We need the upper shoulder of a pool robot's body, 20,000 a year. It closes the gap between the body's side band and the deck, and forms the top of the carrying handle. Measure x from the middle, y rearward from the front axle, z up from the tread.

The band's edge is a rounded square (superellipse, exponent 3), 165.3 half-wide, from y -60 to 328.5, at z = 200 - 0.05y. The deck's rim has exponent 3.4, is 126.5 half-wide, from y -20.5 to 288, at z = 252.2 - (y - 24)²/2900.

The band offers screw seats for 3.5 mm screws from below at (±97, -19, 221), (±136, 58, 224), (±138, 185, 217) and (±70, 296, 200). A lower grip half screws up at (±46, -31, 232). Hands enter in front through a mouth 148 wide, up to z 223. Behind the handle the deck and its rim are cut away, 152 wide at the rim, so that the fingers can come up there; the ring's edge meets no deck over that width. Lifting puts 120 N upward on the handle. Expect sun, chlorine and wet hands.

Sun and chlorine decide for ASA, coloured right through, so scratches don't show a second colour. At 20,000 a year a double-curved hoop of this size is injection moulded, with a general wall of 2.7 mm.

From the band's edge the wall rises steeply to a crease, then runs inward to the deck's rim. Over the mouth the surface swells into a bar, which gives the hand something to close on and room for the lower grip half. Lifting pushes that half up against the bar, so its two screws only hold it in place.

Ten bosses, 7 mm across at their tips, hang inside the wall and end exactly at the given seats. All their pilot holes open downward, so they are cored in the mould's direction and no screw shows from above. Taken as a simple beam over the 148 mm mouth, the bar sees 120 x 148 / 4 = 4.4 N m. That goes on the test list together with the grip half.

The model, in build123d:

```python
"""Shoulder ring."""

import math
from build123d import *

WALL, DRAFT = 2.7, 0.6
PILOT = 2.8
BOSS = 7
SEAM = (165.3, -60, 328.5, 3)
CREASE = (153.5, -47.5, 314, 3.3)
RIM = (126.5, -20.5, 288, 3.4)
SEAM_Z = 200
SEAM_FALL = 0.05
GRIP_BAR_X = 84
MOUTH_X = 74
MOUTH_Z0 = 188
MOUTH_Z1 = 223
RING_SCREWS = ((97, -19, 221), (136, 58, 224), (138, 185, 217), (70, 296, 200))  # x, y and height of the joint
HANDLE_SCREW = (46, -31, 232)


def tan(degrees):
    return math.tan(math.radians(degrees))


def polar(r, degrees, centre=(0, 0)):
    return centre[0] + r * math.cos(math.radians(degrees)), centre[1] + r * math.sin(math.radians(degrees))


def both(points):
    """The points and their mirror images across the robot's middle."""
    return [(s * p[0], *p[1:]) for p in points for s in (1, -1)]


def post(x, y, root, tip, d, draft=DRAFT):
    """A drafted round boss or core along z, d across at its tip."""
    h = abs(tip - root)
    return Solid.make_cone(d / 2 + h * tan(draft), d / 2, h, Plane((x, y, root), z_dir=(0, 0, tip - root)))


def pilot(x, y, mouth, floor, d):
    """A cored hole for a screw, d across at its mouth."""
    return post(x, y, mouth, floor, d - 2 * abs(floor - mouth) * tan(DRAFT))


def ease(value, low, high):
    t = min(max((value - low) / (high - low), 0), 1)
    return t * t * (3 - 2 * t)


def inset(outline, by):
    return outline[0] - by, outline[1] + by, outline[2] - by, outline[3]


def on_outline(outline, degrees):
    """The point of a rounded square at that angle from straight ahead."""
    half, front, rear, full = outline
    c, s = polar(1, degrees)
    r = (abs(c) ** full + abs(s) ** full) ** (-1 / full)
    return round(half * r * s, 9), (front + rear) / 2 - (rear - front) / 2 * r * c


def loop(points, steps=None):
    """The left and right half of a closed curve, from the points of its left half, front to rear."""
    steps = steps or [1] * (len(points) - 1)
    ways = [Vector(points[1][0] / steps[0], 0, 0), Vector(-points[-2][0] / steps[-1], 0, 0)]
    left = Edge.make_spline(points, ways, parameters=[sum(steps[:k]) for k in range(len(points))], scale=False)
    return left, left.mirror(Plane.YZ)


def band(a, b):
    """The faces between two rings."""
    if a[0].common_plane(b[0]) is None:
        return [Face.make_surface_from_curves(p, q) for p, q in zip(a, b)]
    small, large = sorted((Wire(a), Wire(b)), key=lambda w: w.length)
    return [Face(large, [small])]


def skin(rings, closed=False):
    """A solid through rings, ruled from one to the next; a list among them is one smooth stretch. Closed, it is a hoop of that section; otherwise its flat ends are capped."""
    runs = [r if isinstance(r, list) else [r] for r in rings]
    faces = [f for run in runs if len(run) > 1 for half in zip(*run) for f in Shell.make_loft([Wire([e]) for e in half]).faces()]
    faces += [f for a, b in zip(runs, runs[1:] + runs[:closed]) for f in band(a[-1], b[0])]
    faces += [] if closed else [Face(Wire(runs[0][0])), Face(Wire(runs[-1][-1]))]
    return Solid(Shell(faces)).fix()


def seam_z(x, y):
    return SEAM_Z - SEAM_FALL * y


def crease_z(x, y):
    return 238 - 0.087 * y - (y - 134) ** 2 / 3150


def rim_z(x, y):
    return 252.2 - (y - 24) ** 2 / 2900


def mouth():
    """The handle's opening in the front."""
    waist = seam_z(0, SEAM[1] + 6)
    with BuildPart() as opening:
        with BuildSketch(Plane.XZ.offset(20)) as outline:
            Polygon((-MOUTH_X + 3, MOUTH_Z0), (MOUTH_X - 3, MOUTH_Z0), (MOUTH_X, waist), (MOUTH_X - 1.5, MOUTH_Z1), (-MOUTH_X + 1.5, MOUTH_Z1), (-MOUTH_X, waist), align=None)
            fillet(outline.vertices().group_by(Axis.Y)[-1], 10)
            fillet(outline.vertices().group_by(Axis.Y)[0], 13)
        extrude(amount=140)
    return opening.part


def shoulder(by):
    """The shoulder ring's surface from seam to rim, by inside it. It swells to a bar over the handle and is hollowed beside it."""
    fronts = [0, 18, 34, 45, 56, 66, 74, 79, 82, 84, 86, 88, 90, 94, 100]
    steps = [b - a for a, b in zip(fronts, fronts[1:])] + [13] + [24] * 17

    def plan(outline):
        half, front, rear, full = outline
        sweep = lambda x: math.degrees(math.atan2(x / half, (1 - (x / half) ** full) ** (1 / full)))
        first = sweep(fronts[-1])
        return [on_outline(outline, a) for a in [sweep(x) for x in fronts] + [first + (180 - first) * (k + 0.55) / 17.55 for k in range(18)]]

    def stretch(s):
        points = []
        for (x0, y0), (x1, y1) in zip(plan(inset(CREASE, 0.85 * by)), plan(inset(RIM, 0.6 * by - 2))):
            bar = (1 - ease(x0, GRIP_BAR_X - 3, GRIP_BAR_X + 4)) * (y0 < 0)
            bow = 7 * bar + (1 - bar) * (3.5 * ease(y0, -10, 70) + 1.5 * ease(y0, 150, 280) - 1.5)
            z0, z1 = crease_z(x0, y0) - 0.55 * by, rim_z(x1, y1) - 0.2 - by - 4.5 * (1 - ease(x1, 34, 58)) * (y1 < 0)
            points.append((x0 + s * (x1 - x0), y0 + s * (y1 - y0), z0 + s * (z1 - z0) + 4 * bow * s * (1 - s)))
        return loop(points, steps)

    def edge(back, down):
        return loop([(x, y, rim_z(x, y) - down - 4.5 * (1 - ease(x, 34, 58)) * (y < 0)) for x, y in plan(inset(RIM, back))], steps)

    foot = loop([(x, y, seam_z(x, y)) for x, y in plan(inset(SEAM, by))], steps)
    return foot, [stretch(k / 3) for k in range(4)], edge


(foot, outside, edge), (inner_foot, inside, _), (middle_foot, middle, _) = shoulder(0), shoulder(WALL), shoulder(WALL / 2)
with BuildPart() as cover:
    add(skin([foot, outside, edge(-0.1, 0), edge(0, 3), inside[::-1], inner_foot], closed=True))
    add(mouth(), mode=Mode.SUBTRACT)
    room = skin([middle_foot, middle, edge(0, 70)], closed=True)
    add([(post(x, y, z + 32, z, BOSS) - pilot(x, y, z, z + 15, PILOT)) & room for x, y, z in both(RING_SCREWS)])
    add([(post(x, y, z + 24, z, BOSS) - pilot(x, y, z, z + 12.8, PILOT)) & room for x, y, z in both([HANDLE_SCREW])])

result = cover.part
```
